Machines bolt their moving arm to this part of a hollow robot joint, and their cables run through its 12 mm bore, shielded from a motor shaft that turns at 4,950 rpm. It seats on a steel ring, 47 mm across, with a 36.2 mm recess 1.8 mm deep; the arm seats 3 mm ahead of that face on a 47 h7 pilot, with sixteen M2.5 screw places on a 42 mm circle from 0°, of which every fourth takes the joint's own screw (head 4.5 x 1.8 mm, below the arm's face) and the rest pass 34 N m by clamping. Behind the seat lie two bearings of 15 mm bore, at 1.8 to 5.8 and 46.3 to 50.3 mm, which must steady the cable passage but not load it when up to 0.3 mm off centre, and between them the shaft's bore narrows to 15 mm; the yearly need is 1,500.

Plate and cable tube are one piece, so pilot, spigot and tube are turned in one chucking and run true. Aluminium 7075-T6 is light, and its high yield suits a tube wall of 0.8 mm and the 1 mm left under the screw heads.

The tube is 13.6 mm outside and clears the 15 mm shaft bore by 0.7 mm over most of its length. At each bearing it swells to 14.4 mm, which leaves the 0.3 mm of radial room, and a groove 1.5 mm wide takes an O-ring that carries it softly. Ramps lead into these lands.

The spigot is 36.19 mm and 1.3 mm high, so it stays 0.5 mm off the recess's floor. Four notches, 2 mm deep, sink the 1.8 mm heads below the arm's face. They are open to the rim, with flared mouths. All sixteen holes are 2.7 mm, and the twelve outside the notches are chamfered. The fits are masked for anodising.

The model, in CadQuery:

```python
"""Output plate."""

import cadquery as cq

COVER_Z = 4.5
HOUSING_Z = COVER_Z + 13
FLANGE_Z = HOUSING_Z + 16
RING_Z = FLANGE_Z + 2
SHOULDER_Z = RING_Z + 11
SPLINE_Z = SHOULDER_Z + 5
PLATE_Z = SPLINE_Z + 5
TOP_Z = PLATE_Z + 3
OUTPUT_D = 47  # output pilot, h7
BORE_D = 12
OUTPUT_CIRCLE, OUTPUT_HOLES, OUTPUT_HOLE_D = 42, 16, 2.7  # M2.5; every fourth takes a plate screw
SLIDE_PLAY = 0.01
EDGE, LEAD = 0.2, 0.3
GLAND = 0.78
PLATE_T = TOP_Z - PLATE_Z
NOTCHES = 4
PLATE_NOTCH_R, PLATE_NOTCH_FLARE, PLATE_NOTCH_DEPTH, PLATE_EDGE = 3, 2, 2, 0.4
SPIGOT_D, SPIGOT_H = 36.2, 1.3
TUBE_D, TUBE_END_Z = 13.6, 5.7
LAND_D = 14.4
LAND_RAMP = 1.1
TUBE_GROOVE_W = 1.5
TUBE_L = PLATE_Z - TUBE_END_Z
CAM_W = 6
CAM_Z = 48.7
TUBE_BEARING, TUBE_BEARING_Z = (15, 21, 4), 6.2  # 6702
CAM_BEARING_Z = CAM_Z + CAM_W - TUBE_BEARING[2]  # a second 6702, whose seals keep the grease out of the gap round the tube


def chamfered(corners):
    """A closed outline from corners (r, z); a third number chamfers that corner."""
    points = []
    for k, (r, z, *size) in enumerate(corners):
        for other in (corners[k - 1], corners[(k + 1) % len(corners)]) if size else ():
            way = cq.Vector(other[0] - r, other[1] - z).normalized() * size[0]
            points.append((r + way.x, z + way.y))
        if not size:
            points.append((r, z))
    return points


def notched_rim(at, radius, flare):
    """The outline of the output, with four round notches whose mouths flare."""
    return (
        cq.Sketch()
        .circle(OUTPUT_D / 2)
        .parray(at, 0, 360, NOTCHES)
        .circle(radius, mode="s")
        .reset()
        .vertices()
        .fillet(flare)
        .reset()
    )


SPIGOT_R, TUBE_GROOVE_R = (SPIGOT_D - SLIDE_PLAY) / 2, TUBE_BEARING[0] / 2 - GLAND
TUBE_RING_HEIGHTS = [z + TUBE_BEARING[2] / 2 for z in (TUBE_BEARING_Z, CAM_BEARING_Z)]
PLATE_SECTION = [
    (BORE_D / 2, -TUBE_L, EDGE), (TUBE_D / 2, -TUBE_L), (LAND_D / 2, LAND_RAMP - TUBE_L),
    (LAND_D / 2, TUBE_BEARING_Z + TUBE_BEARING[2] - PLATE_Z), (TUBE_D / 2, TUBE_BEARING_Z + TUBE_BEARING[2] + LAND_RAMP - PLATE_Z),
    (TUBE_D / 2, CAM_BEARING_Z - LAND_RAMP - PLATE_Z), (LAND_D / 2, CAM_BEARING_Z - PLATE_Z), (LAND_D / 2, -SPIGOT_H, LEAD),
    (SPIGOT_R, -SPIGOT_H, EDGE), (SPIGOT_R, 0), (OUTPUT_D / 2, 0, EDGE), (OUTPUT_D / 2, PLATE_T, PLATE_EDGE), (BORE_D / 2, PLATE_T, PLATE_EDGE)]

notch_floor = cq.Workplane("XY", origin=(0, 0, PLATE_T - PLATE_NOTCH_DEPTH))
notched = (
    notch_floor
    .placeSketch(notched_rim(OUTPUT_CIRCLE / 2, PLATE_NOTCH_R, PLATE_NOTCH_FLARE))
    .extrude(PLATE_NOTCH_DEPTH)
    .faces(">Z").edges().chamfer(EDGE)
    .union(notch_floor.circle(OUTPUT_D).extrude(-TOP_Z))
)

plate = (
    cq.Workplane("XZ")
    .polyline(chamfered(PLATE_SECTION)).close()
    .revolve(360, (0, 0, 0), (0, 1, 0))
    .intersect(notched)
)
for z in TUBE_RING_HEIGHTS:
    plate = plate.cut(
        cq.Workplane("XY", origin=(0, 0, z - TUBE_GROOVE_W / 2 - PLATE_Z))
        .circle(TUBE_BEARING[0] / 2).circle(TUBE_GROOVE_R)
        .extrude(TUBE_GROOVE_W)
    )
plate = (
    plate.faces(">Z").workplane(origin=(0, 0, PLATE_T))
    .polarArray(OUTPUT_CIRCLE / 2, 0, 360, OUTPUT_HOLES)
    .cskHole(OUTPUT_HOLE_D, OUTPUT_HOLE_D + 2 * EDGE, 90)
)

result = plate
```
